The 4 m arm of a 250 kg jib crane is held up by a sloping member, welded to the flat face of an upright post and to the top of the beam. Its upper edge meets the post 588 mm above the beam's top and reaches the beam 3480 mm out; the post's face is flat over 57 mm, the beam's flange is 63.5 mm wide and rises outward by 0.35°, and a 60 mm strap is welded on its top face for the first 128 mm. It pulls with 21 kN at full load, must last 125,000 such lifts indoors, and 300 are needed a year.

The load is a steady pull that comes and goes, so the welds matter more than the section. I use S355 rectangular tube, 63.5 x 38.1 x 4.76 mm, sawn and milled at the ends. Its 818 mm² carry the 21 kN with 26 MPa.

The 38.1 mm width leaves room for a 5 mm fillet each side on the post's 57 mm flat, and 12.7 mm a side on the beam. The wall is 4.76 mm for the sake of the post joint: the post's face gives under the pull, and the tube's lower corners take most of it. I estimate 280,000 full lifts there, still to be tested.

The upper end is mitred to the upright face. The lower end is scarfed at 9.6° and lies on the beam for about 375 mm, which spreads the pull over a long seam. The tip is cut off 6 mm short, so a 1 mm land remains that won't burn away in welding.

CAD program (OpenSCAD, mm):

```openscad
// Tie. Along -x from its top edge at the post; mitred to the post and scarfed to the beam.

$fn = 96;

BEAM_RISE = 0.35;  // degrees: the beam's outer end is welded 25 high, so that its lower flange, the trolley's track, lies within 0.55% of level, empty or loaded
TIE_H = 63.5;
TIE_W = 38.1;
TIE_WALL = 4.76;
TIE_R = 2 * TIE_WALL;
TIE_SCARF = 9.6;  // degrees, to the beam
TIE_SLOPE = TIE_SCARF - BEAM_RISE;
TIE_RISE = 588;  // its top edge above the beam, at the post
TIE_L = TIE_RISE * cos(BEAM_RISE) / sin(TIE_SCARF);
TIE_SAWN = TIE_L - 6;  // leaves a land at the tip of the scarf

slope = tan(TIE_SLOPE);
scarf = tan(TIE_SCARF);
eps = 1;

module rectangle_rounded(w, h, r) {
    offset(r) square([w - 2 * r, h - 2 * r], center = true);
}

module tube() {
    translate([-TIE_L, 0, -TIE_H / 2])
        rotate([90, 0, 90])
            linear_extrude(TIE_L + eps)
                difference() {
                    rectangle_rounded(TIE_W, TIE_H, TIE_R);
                    rectangle_rounded(TIE_W - 2 * TIE_WALL, TIE_H - 2 * TIE_WALL, TIE_R - TIE_WALL);
                }
}

// Side view: mitre at the post, scarf and land at the beam
module side() {
    rotate([90, 0, 0])
        linear_extrude(TIE_W + 2 * eps, center = true)
            polygon([
                [slope * eps, eps],
                [-TIE_SAWN, eps],
                [-TIE_SAWN, -scarf * (TIE_L - TIE_SAWN)],
                [-TIE_L + (TIE_H + eps) / scarf, -TIE_H - eps],
                [-slope * (TIE_H + eps), -TIE_H - eps]
            ]);
}

intersection() {
    tube();
    side();
}
```
